Each leg of the measuring gantry gets a cover, and I'd like you to design the wall that closes its back. Heights are from the table's top, depths backward from the leg's rear stone face.

Two side plates stand 116 mm apart, inside to inside, and their rear edges will be cut to follow your shape. The outer plate and your wall come off together. The inner plate comes off alone. Cables tied to the leg reach 20 mm back.

At the bottom the cover must reach 50 mm back, to hide the end of a bellows whose top is 5 mm below the table. Above, the beam's cover begins at 408.5 mm and extends 80 mm back. The whole thing travels over the table at 500 mm/s, close to people's hands. It carries nothing. 80 a year.

The wall has to be slim beside the cables and deeper at the foot. I make it a strip of 1.5 mm DC01, 116 mm wide and 406.5 mm high, from 1.5 mm above the table to just under the beam's cover. Its lower end is cut square to the sloping sheet, so the inner edge is the lowest.

For most of its height the outer face is 30 mm behind the stone. That leaves 28.5 mm inside, 8.5 more than the cables need. In the lowest 65 mm it runs out by 20 mm and so covers the end of the bellows. I roll that change with a 100 mm radius, so there is no crease to catch a sleeve or hold dirt.

The strip fits between the side plates and is welded to the outer one, which leaves the inner plate free to come off. Its cut edges are broken 0.3 mm by brushing, and it is powder coated after welding.

The model, in CadQuery:

```python
"""Leg back. X = 0 is the middle of its width. Y runs backward from 85 mm ahead of the leg's rear stone face, and Z runs up from 2 mm above the table's top."""

import math
import cadquery as cq

TABLE = 880
EDGE_BREAK = 0.3  # brushed on the cut edges before the powder goes on
LEG_W = 100
LEG_FRONT = -400
LEG_BACK = -230
LEG_Y = (LEG_FRONT + LEG_BACK) / 2
BEAM_H = 260
BEAM_Z = 1440
BEAM_LOW = BEAM_Z - BEAM_H / 2
COVER_T = 1.5
LEG_STANDOFF = 8
LEG_COVER_W, LEG_COVER_LOW = LEG_W + 2 * (LEG_STANDOFF + COVER_T), TABLE + 2
LEG_COVER_BACK, LEG_HEEL, LEG_HEEL_Z, LEG_HEEL_R = -200, -180, 925, 100
LOW_STANDOFF = 20
HOOD_LOW = BEAM_LOW - LOW_STANDOFF - COVER_T

LEG_COVER_H = HOOD_LOW - 0.5 - LEG_COVER_LOW
LEG_BACK_LINE = [(LEG_HEEL - LEG_Y, 0), (LEG_COVER_BACK - LEG_Y, LEG_HEEL_Z - LEG_COVER_LOW), (LEG_COVER_BACK - LEG_Y, LEG_COVER_H)]


def leg_strip(line, radius, edge_break):
    """A sheet folded once, from a sloping heel to an upright. The line is its rear face, and the radius is inside the bend."""
    heel, corner, top = line
    angle = math.atan2(heel[0] - corner[0], corner[1] - heel[1])
    centre = (corner[0] + radius, corner[1] + radius * math.tan(angle / 2))

    def on_bend(r, a):
        return centre[0] - r * math.cos(a), centre[1] - r * math.sin(a)

    outer = radius + COVER_T
    width = LEG_COVER_W - 2 * COVER_T
    strip = (
        cq.Workplane("YZ", origin=(-width / 2, 0, 0))
        .moveTo(*heel)
        .lineTo(*on_bend(radius, angle))
        .threePointArc(on_bend(radius, angle / 2), on_bend(radius, 0))
        .lineTo(*top)
        .lineTo(top[0] - COVER_T, top[1])
        .lineTo(*on_bend(outer, 0))
        .threePointArc(on_bend(outer, angle / 2), on_bend(outer, angle))
        .lineTo(heel[0] - COVER_T * math.cos(angle), heel[1] - COVER_T * math.sin(angle))
        .close()
        .extrude(width)
    )
    if not edge_break:
        return strip
    # the cut edges on both skins, without the short ones across the thickness
    return (
        strip.faces("<X or >X or <Z or >Z")
        .edges()
        .filter(lambda e: e.Length() > 2 * COVER_T)
        .chamfer(edge_break)
    )


def make_leg_back(edge_break=EDGE_BREAK):
    return leg_strip(LEG_BACK_LINE, LEG_HEEL_R, edge_break)


result = make_leg_back()
```
